This part joins the head of a figure-shaped robot to a steel tube that rises from its shoulders. Fitters take the head off now and then, and it must come back facing forward.

- Tube: 32 mm outside, standing 40 mm above a flat plastic floor, with a 4.5 mm hole in its front wall at 22 mm. Leads run up inside it.
- Head: its flat underside lies 42 mm above that floor and extends only 36 mm behind the tube's axis. It is 3 mm thick, with 2 mm of steel on top carrying M4 nuts on a 50 mm circle, at 45 degrees to straight ahead.
- A knock of 50 N may strike the head 121 mm above its underside.
- No rattle, no tools from inside the head once it is closed.

One per robot, 120 a year.

I turn a thick sleeve from acetal bar. It slides on the steel tube without scratching or squeaking, and it holds a thread. At 70 mm diameter it just stays on the head's flat, and it is 42.2 mm high. The bore is 32.2 mm, and 40 mm of overlap keeps the head upright.

The sleeve is screwed to the head first, on the bench. Four M4 screws go up through 8 mm counterbores, 25 mm deep, so 25 mm screws are long enough. The knock gives 50 × 0.121 = 6 N m, about 85 N on each of the two screws that pull.

An M6 thread from the front, 22 mm up, takes a set screw with a cone point. The point seats in the tube's hole, so one screw stops the head from turning and lifting and brings it back facing forward. It lies midway between two counterbores.

CAD program (CadQuery, mm):

```python
"""Neck."""

import cadquery as cq

CLEAR = {3: 3.4, 4: 4.5, 5: 5.5, 6: 6.6}  # clearance holes by thread
LEAD_IN = 0.5
PAINT = 0.1
NECK_Z = 1350
COLLAR_T = 2.7
HEAD_AT = (-1, 0, 1516)
HEAD_FLOOR = -121  # the seat for the neck
NECK_D = 70
NECK_TUBE = 32
NECK_SCREWS = 50
NECK_SINK = 25
NECK_SET_Z = 22
NECK_H = HEAD_AT[2] + HEAD_FLOOR - NECK_Z - PAINT - COLLAR_T


neck = (
    cq.Workplane("XY")
    .circle(NECK_D / 2)
    .circle((NECK_TUBE + 0.2) / 2)
    .extrude(NECK_H)
    .edges("%CIRCLE")
    .chamfer(LEAD_IN)
    .faces("<Z")
    .workplane(origin=(0, 0, 0))
    .polarArray(NECK_SCREWS / 2, 45, 360, 4)
    .cboreHole(CLEAR[4], 8, NECK_SINK)
    .copyWorkplane(cq.Workplane("YZ", origin=(0, 0, NECK_SET_Z)))
    .circle(6 / 2)
    .cutBlind(-NECK_D / 2)  # M6 set screw
)

result = neck
```
